The first segment of a posable hand's ring finger joins two hinges 36.3 mm apart, with parallel pins. A joint fork enters each end. From the knuckle's axis, the first has a 12 mm ball, a collar 10 by 7 mm that ends at 9 mm, and a peg 7 by 5 mm that ends at 15 mm. The far fork, measured back from its own axis, has a 12 mm ball, a collar 9 by 7 mm to 8.5 mm and a peg 6 by 5 mm to 14 mm. The wider sides lie along the pins.

At the knuckle the finger bends 35 degrees back and 91 towards the palm, where it meets a rim bevelled at 40 degrees; its root slides under a hood. The next segment's rim is bevelled at 56 degrees and must stop at 99. It should look like an adult's finger and carry 0.09 N m. Plan for 5,000 a year.

Both forks need firm, square seats inside a finger-shaped skin. I mould the segment in PVC and part it along its widest line. The peg sockets leave 0.05 mm a side for cement, and each collar stops on a step, which sets the distance between the joints. Past the pegs the sockets run on until 2 mm of web is left between them, where 6.3 mm would be solid. The walls round them stay thick, though: about 4.5 mm at the sides, 5 on the back and 7 on the palm side, with up to 9 under the pad. PVC as thick as that can sink or hold voids, so it needs a wide gate, long packing and about two minutes to cool, some 170 hours a year for 5,000. The first mouldings must be sawn through under the pad to look for voids, and their skin checked for sinks, before the mould is passed.

The far rim is bevelled by 43 degrees on the palm side: 43 + 56 gives the 99 degree stop. The knuckle end is bevelled by 50 degrees to work against the palm's 40. The root's sides run back 5 mm round the ball, and a bump 1.4 mm proud overhangs the joint, so no gap shows under the hood. The finger is 16.2 mm wide, with a soft-looking pad on the palm side that ends 14.5 mm from the knuckle's axis.

The part in FreeCAD (millimetres):

```python
"""Ring proximal."""

import FreeCAD as App
import Part
from FreeCAD import Vector
from math import copysign, cos, exp, hypot, pi, radians, sin, sqrt, tan

PLAY = 0.25  # round what moves in a moulded socket
GLUE_GAP = 0.05  # round a peg or tenon that is cemented
SLICE_PLAY = 0.2  # between the cheeks of a fork and its tongue
RIM_GAP = 0.15  # from a hinge's axis to the rim beside it
LEAD_IN = 0.5
DRAFT, POCKET_DRAFT = 1, 3
FAR = 60  # reach of a cut that goes right through
# ball, collar, peg
MEDIUM = 12, (9, 7, 8.5), (6, 5, 14)
KNUCKLE = 12, (10, 7, 9), (7, 5, 15)
TENON_CORNER = 1
KNUCKLE_RIM = 50
MIDDLE_JOINT_RIM = DRAFT, 43
LENGTH = 36.3
ROWS = [(-1, 7.9, 8.4, 7.1), (7, 8.1, 9.6, 7.5), (17, 8.1, 9.4, 7.6), (27, 8, 8.9, 7.6), (37.3, 8, 8.2, 7.8)]
PAD_END, PAD_PROUD = 14.5, 2  # where the pad under the segment ends, and how proud it stands
FULLNESS = 2.2  # of a finger's section: 2 is an ellipse
RIM_EDGE = 0.3  # the radius on a rim
CORE_WEB = 2  # between two cores
BUMP_AT, BUMP_PROUD, BUMP_HALF, BUMP_RUN = 3, 1.4, 3.5, (4.2, 5)  # the knuckle that swells from a first segment; it runs out to the root and to the tip
BUMP_LIP, BUMP_NOTCH = -1.1, [(3.6, 9), (2.6, 5.6), (-5, 1.6)]  # it overhangs the link; the x and z of the notch on each side of it
ROOT_RUN, ROOT_TUCK, ROOT_WALL = 5, 0.5, 1.05  # a root's sides run on round the ball, into the hood, and draw in as far as their wall allows
PAD_FROM, PAD_FULLNESS, PAD_LEAN = 4, 4.2, 10
BACKWARD = App.Placement(Vector(0, 0, 0), App.Rotation(Vector(0, 0, 1), 180))
ALONG_X = App.Placement(Vector(0, 0, 0), App.Rotation(Vector(0, 1, 0), 90))


def eased(rows, count=16):
    """Rows at even steps, on curves that pass through the given ones without overshooting: a loft through uneven sections bulges."""
    steps = [hypot(b[0] - a[0], max(abs(v - u) for u, v in zip(a[1:], b[1:]))) for a, b in zip(rows, rows[1:])]
    rates = [[(v - u) / h for u, v in zip(a, b)] for a, b, h in zip(rows, rows[1:], steps)]
    slopes = [rates[0], *([2 * p * q / (p + q) if p * q > 0 else 0 for p, q in zip(a, b)] for a, b in zip(rates, rates[1:])), rates[-1]]
    for i in range(count):
        s, k = i * sum(steps) / (count - 1), 0
        while k < len(steps) - 1 and s > steps[k]:
            s, k = s - steps[k], k + 1
        t, h = s / steps[k], steps[k]
        yield [(1 + 2 * t) * (1 - t) ** 2 * a + t * (1 - t) ** 2 * h * p + t * t * (3 - 2 * t) * b + t * t * (t - 1) * h * q for a, b, p, q in zip(rows[k], rows[k + 1], slopes[k], slopes[k + 1])]


def oval(x, y0, y1, z0, z1, fullness=2.0, count=16, swell=lambda x, y: 0):
    """A section across x, begun on the palm side. It is widest at z = 0, where its mould parts."""
    bulge = lambda v: copysign(abs(v) ** (2 / fullness), v)
    points = [((y0 + y1 + (y1 - y0) * bulge(sin(t))) / 2, bulge(cos(t))) for t in (2 * pi * k / count for k in range(count))]
    return section(x, [(y, z0 * down if down > 0 else -(z1 + swell(x, y)) * down) for y, down in points])


def section(x, points):
    curve = Part.BSplineCurve()
    curve.interpolate(Points=[Vector(x, y, z) for y, z in points], PeriodicFlag=True, Parameters=[float(k) for k in range(len(points) + 1)])
    return Part.Wire([curve.toShape()])


def prism(outline, place=App.Placement()):
    """An outline in x and z, right through along y."""
    points = [place.multVec(Vector(x, -FAR, z)) for x, z in outline]
    return Part.Face(Part.makePolygon(points + points[:1])).extrude(place.Rotation.multVec(Vector(0, 2 * FAR, 0)))


def rim(place, back, palm):
    """What lies behind a joint, with the bevels of the rim above and below its axis."""
    edge = [(RIM_GAP + 25 * tan(radians(back)), 25), (RIM_GAP, 0), (RIM_GAP + 25 * tan(radians(palm)), -25)]
    return prism([(-25, 25), *edge, (-25, -25)], place)


def rounded(place, x, wide, high, radius):
    """A rectangle across x with round corners."""
    y, z = wide / 2 - radius, high / 2 - radius
    corners = []
    for k, (cy, cz) in enumerate([(y, z), (-y, z), (-y, -z), (y, -z)]):
        angles = [(k + part) * pi / 2 for part in (0, 0.5, 1)]
        corners.append([place.multVec(Vector(x, cy + radius * cos(a), cz + radius * sin(a))) for a in angles])
    edges = []
    for corner, following in zip(corners, corners[1:] + corners[:1]):
        edges.append(Part.Arc(*corner).toShape())
        edges.append(Part.LineSegment(corner[2], following[0]).toShape())
    return Part.Wire(edges)


def tenon(place, wide, high, end, gap=0.0):
    outline = rounded(place, 0, wide + 2 * gap, high + 2 * gap, TENON_CORNER + gap)
    return Part.Face(outline).extrude(place.Rotation.multVec(Vector(end, 0, 0)))


def ball_seat(place, ball):
    seat = Part.makeSphere(ball / 2 + PLAY)
    seat.Placement = place * ALONG_X
    return seat


def fork_seat(place, core, depth):
    """The collar's end stops on the step. Past the peg the socket runs on to the depth, to core the piece."""
    ball, collar, (wide, high, end) = core
    wide_in, high_in, corner = wide - LEAD_IN, high - LEAD_IN, 1.5 * TENON_CORNER
    inset = (depth - end) * tan(radians(POCKET_DRAFT))
    pocket = Part.makeLoft([
        rounded(place, end, wide_in, high_in, corner),
        rounded(place, depth, wide_in - 2 * inset, high_in - 2 * inset, corner - inset)], True, True)
    return [
        ball_seat(place, ball),
        tenon(place, *collar, SLICE_PLAY / 2),
        tenon(place, wide, high, end + LEAD_IN, GLUE_GAP),
        pocket]


def skin(rows, **more):
    return [oval(x, -half, half, -pad, back, FULLNESS, **more) for x, half, pad, back in rows]


def bump(x, y):
    return BUMP_PROUD * exp(-((x - BUMP_AT) / BUMP_RUN[x > BUMP_AT]) ** 2 - (y / BUMP_HALF) ** 4)


def round_rim(part):
    """Rounds the outer edge of the two faces that were cut at the far joint."""
    faces = [f for f in part.Faces if isinstance(f.Surface, Part.Plane) and f.CenterOfMass.x > LENGTH / 2]
    return part.makeFillet(RIM_EDGE, [e for f in faces for e in f.Edges if not isinstance(e.Curve, Part.Line)])


far = App.Placement(Vector(LENGTH, 0, 0), App.Rotation(Vector(0, 0, 1), 180))
(_, root_half, root_pad, root_back), (_, half, pad, _), *_ = ROWS
ball = KNUCKLE[0]

root = (-ROOT_RUN - 1, max(root_half - ROOT_TUCK, ball / 2 + PLAY + ROOT_WALL), root_pad - ROOT_TUCK, root_back)
part = Part.makeLoft(skin(eased([root, *ROWS], 18), count=32, swell=bump), True, False, False, 8)
part = part.cut(rim(far, *MIDDLE_JOINT_RIM))
part = round_rim(part)

# the pad
cushion = Part.makeLoft([oval(x, 0.5 - half, half - 0.5, -pad - PAD_PROUD, 1, PAD_FULLNESS) for x in (PAD_FROM, PAD_END + 3)], True, False, False, 8)
lean = tan(radians(PAD_LEAN))
cushion = cushion.cut(prism([(PAD_END + (pad + 25) * lean, 25), (FAR, 25), (FAR, -25), (PAD_END + (pad - 25) * lean, -25)]))
part = part.fuse(cushion)

# the palm side of the root: the bevel meets the round of the root's sides
s, c = sin(radians(KNUCKLE_RIM)), cos(radians(KNUCKLE_RIM))
reach = sqrt(ROOT_RUN ** 2 - (RIM_GAP * c) ** 2) - RIM_GAP * s
meet = Vector(RIM_GAP + reach * s, -FAR, -reach * c)
side = Vector(-ROOT_RUN, -FAR, 0)
outline = Part.makePolygon([
    meet,
    Vector(RIM_GAP + 25 * tan(radians(KNUCKLE_RIM)), -FAR, -25),
    Vector(-25, -FAR, -25),
    Vector(-25, -FAR, 25),
    Vector(-ROOT_RUN, -FAR, 25),
    side])
arc = Part.Arc(side, Vector(0, -FAR, -ROOT_RUN), meet).toShape()
part = part.cut(Part.Face(Part.Wire(outline.Edges + [arc])).extrude(Vector(0, 2 * FAR, 0)))

# the notches beside the bump
x0, z1 = BUMP_NOTCH[0][0], BUMP_NOTCH[-1][1]
notches = prism([(x0, 25), *BUMP_NOTCH, (-25, z1 - 10), (-25, 25)])
x = BUMP_LIP + BUMP_HALF
outline = Part.makePolygon([Vector(x, -BUMP_HALF, 0), Vector(FAR, -BUMP_HALF, 0), Vector(FAR, BUMP_HALF, 0), Vector(x, BUMP_HALF, 0)])
arc = Part.Arc(Vector(x, BUMP_HALF, 0), Vector(BUMP_LIP, 0, 0), Vector(x, -BUMP_HALF, 0)).toShape()
notches = notches.cut(Part.Face(Part.Wire(outline.Edges + [arc])).extrude(Vector(0, 0, FAR)))
part = part.cut(notches)

# the sockets at the near and the far end
for place, core in ((App.Placement(), KNUCKLE), (far, MEDIUM)):
    for seat in fork_seat(place, core, (LENGTH - CORE_WEB) / 2):
        part = part.cut(seat)

way_in = Part.makeCylinder(ball / 2 + PLAY, FAR)  # the ball's way in
way_in.Placement = BACKWARD * ALONG_X
part = part.cut(way_in)

result = part
Part.show(result)
```
